- Holds a quartz crystal in a film-thickness sensor, earths its front electrode and lets the vapour reach its middle.
- Datum: the shoulder of the holder, z toward the vapour, mm.
- Holder: 304, 23 across below the shoulder; thread M18 × 0.5, chamfered 0.4 at its end, up to a nose face at z 5.
- On the nose stands a thin wall, 14.2 inside and 16 outside, up to z 5.8; it keeps the crystal in place while this part is off.
- Crystal: 14 across, its front face at z 5.0. A sprung ring contact of 11 to 13 diameter presses it from behind.
- Overtightening by a student must not crack the quartz.
- High vacuum, grows a coating, is scoured; removed by hand at each crystal change.
- 80 a year.

Cracked quartz is the risk, so the thread must tighten on metal. The cap's inner face at z 5.0 lands on the outer edge of the holder's nose, on a ring only 0.2 mm wide between groove and chamfer, and the same level carries a lip that just meets the crystal. The sprung contact then sets the force on the quartz, however hard the cap is turned.

Between nose and lip stands the holder's thin wall. A ring groove from 13.6 to 16.8 mm, cut to z 5.9, clears it by 0.1 mm at the top. The lip inside it reaches from the 8 mm opening out to 13.6 mm and so backs the contact's ring fully.

Toward the vapour the cap opens as a funnel from 8 to 20 mm, which shades the crystal less than a straight hole would. The skirt ends 0.2 mm above the shoulder, so it can't stop the cap early. A rim of 25 mm over the 23 mm skirt gives fingers a hold.

It is turned from 304 and polished, and stands scouring. But the holder is 304 too, and a dry, fine thread of 304 on 304 is prone to gall: left bare, the cap could seize on the holder at a crystal change. So its thread gets 5 µm of silver, which keeps the two steels apart and suits high vacuum. It is cut to 6G, whose extra 0.02 mm on the pitch diameter makes room for the plating: on a 60° thread that takes four times its thickness. Scouring keeps to the funnel and the outside, where the coating grows, and spares the silver.

The model, in FreeCAD:

```python
"""Crystal cap."""

import FreeCAD as App
import Part
from FreeCAD import Vector

RELIEF = {0.5: 1.3, 0.7: 1.3, 0.75: 1.3, 1: 2, 1.5: 3.15}  # pitch: width of the groove in which a thread ends
CRYSTAL_T = 0.3
CRYSTAL_Z = 4.7
HOLDER_D = 23
RIM_D = 25
RIM_T = 1.5
SEAT_TOP = 5.8
CAP_GROOVE = (13.6, 16.8)
HOLDER_THREAD = (18, 0.5)


def turn(*points):
    profile = [Vector(r, 0, z) for r, z in points]
    face = Part.Face(Part.makePolygon(profile + profile[:1]))
    return face.revolve(Vector(0, 0, 0), Vector(0, 0, 1), 360)


def disc(diameter, low, high):
    return Part.makeCylinder(diameter / 2, high - low, Vector(0, 0, low))


def threaded_bore(shape, size, pitch, mouth, floor):
    """An inside thread that ends in a relief."""
    shape = shape.cut(disc(size, mouth, floor))
    return shape.cut(disc(size + 0.3, floor - RELIEF[pitch], floor))


def sleeve(inside, outside, length):
    return disc(outside, 0, length).cut(disc(inside, 0, length))


def make_crystal_cap():
    """Its lip reaches down into the seat and earths the crystal's front electrode; it tightens on the holder's nose, not on the quartz."""
    skirt, rim, lip, floor, opening = HOLDER_D / 2, RIM_D / 2, CRYSTAL_Z + CRYSTAL_T, SEAT_TOP + 0.1, 4
    top = floor + RIM_T
    cap = turn((opening, 0.2), (skirt, 0.2), (skirt, floor), (rim, floor), (rim, top - 0.4), (rim - 0.4, top), (rim - 2.5, top), (opening, SEAT_TOP))
    cap = threaded_bore(cap, *HOLDER_THREAD, 0.2, lip)  # cut to 6G, then silvered 0.005 thick against galling
    cap = cap.cut(sleeve(*CAP_GROOVE, floor))
    return cap.removeSplitter()


result = make_crystal_cap()
Part.show(result)
```
